A 750 W servo stands upright in a robot's base and drives a belt above it. I need the carrier between motor and casting. Take the motor's axis as datum, with +y toward the driven pulley.

The motor comes from below: 80 mm square, a 70 mm pilot 3 mm high, and four M6 screws on a 90 mm circle at 45 degrees, with their heads under the motor's flange. The casting offers four posts with M6 threads, facing down onto the carrier at (±54, 16) and (±70, 44). The belt pulls the motor toward +y with 220 N, and tension is set by drawing the motor back with a spring balance while the screws are tightened. Allow 3 mm of adjustment. The base is closed, so the motor's heat has to leave through the posts. 300 a year.

Heat decides the material: aluminium 5052, 8 mm thick and left bare, so that no paint lies between motor, plate and posts. The same thickness gives the motor's M6 threads 8 mm of length. They are tapped in the plate, so the screws go in from below and no loose nuts are needed on top.

Four slots, 6.6 mm wide, give 3 mm of travel along the belt's pull. Tightened to 8 kN each at friction 0.15, the screws hold 4.8 kN, far more than the belt's 220 N. Each needs a 12 mm washer under its head, which alone would bear on only 18 mm² beside the slot and sink into the aluminium. Two 4 mm eyes at (±50, −14) take the spring balance, one on each side, so the plate is drawn back straight.

The outline follows the load: 84 mm wide behind the motor, flaring to 164 mm at the posts, with 6 mm corners. The 70.4 mm hole clears the pilot. A laser cuts the outline, slots and large hole; threads and eyes are drilled in a jig, and tumbling takes off the burrs.

The model, in FreeCAD:

```python
"""Motor plate 1."""

import math
import FreeCAD as App
import Part
from FreeCAD import Vector

CLEARANCE = 6.6  # M6


def pairs(*spots):
    return [(side * x, y) for x, y in spots for side in (-1, 1)]


def polar(r, angle):
    return r * math.cos(math.radians(angle)), r * math.sin(math.radians(angle))


def ring(pcd, count):
    """Points on a bolt circle; none lies on the +x axis."""
    start = 180 / count
    return [polar(pcd / 2, start + 360 * k / count) for k in range(count)]


# The servo motor's mounting face
PILOT = 70
PCD = 90
SCREW = 6

PLATE = 8
TENSION_TRAVEL = 3
PLATE_SCREWS = pairs((54, 16), (70, 44))

PLATE_OUTLINE = [(42, -42), (58, -20), (82, 34), (82, 55)], 6  # the +x half, and the corner radius
PLATE_EYE, PLATE_EYES = 4, (50, -14)  # for the spring balance that tensions the belt


def drill(at, d):
    return [Part.makeCylinder(d / 2, PLATE, Vector(x, y, 0)) for x, y in at]


def slot(x, y):
    """A slot along y, centred on x, y."""
    r, h = CLEARANCE / 2, TENSION_TRAVEL / 2
    a, b = Vector(x + r, y + h, 0), Vector(x - r, y + h, 0)
    c, d = Vector(x - r, y - h, 0), Vector(x + r, y - h, 0)
    wire = Part.Wire([
        Part.Arc(a, Vector(x, y + h + r, 0), b).toShape(),
        Part.LineSegment(b, c).toShape(),
        Part.Arc(c, Vector(x, y - h - r, 0), d).toShape(),
        Part.LineSegment(d, a).toShape(),
    ])
    return Part.Face(wire).extrude(Vector(0, 0, PLATE))


def plate_holes():
    """The motor's threads, and what the spring balance pulls by: two eyes."""
    return drill(ring(PCD, 4), SCREW) + drill(pairs(PLATE_EYES), PLATE_EYE)


def plate_blank():
    half, r = PLATE_OUTLINE
    points = [Vector(x, y, 0) for x, y in half + [(-x, y) for x, y in half[::-1]]]
    outline = Part.makePolygon(points + points[:1])
    blank = Part.Face(outline).extrude(Vector(0, 0, PLATE))
    corners = [e for e in blank.Edges if e.BoundBox.ZLength > PLATE / 2]
    blank = blank.makeFillet(r, corners)
    pilot = Part.makeCylinder(PILOT / 2 + 0.2, PLATE)
    return blank.cut([pilot] + [slot(x, y) for x, y in PLATE_SCREWS])


plate = plate_blank().cut(plate_holes())

result = plate
Part.show(result)
```
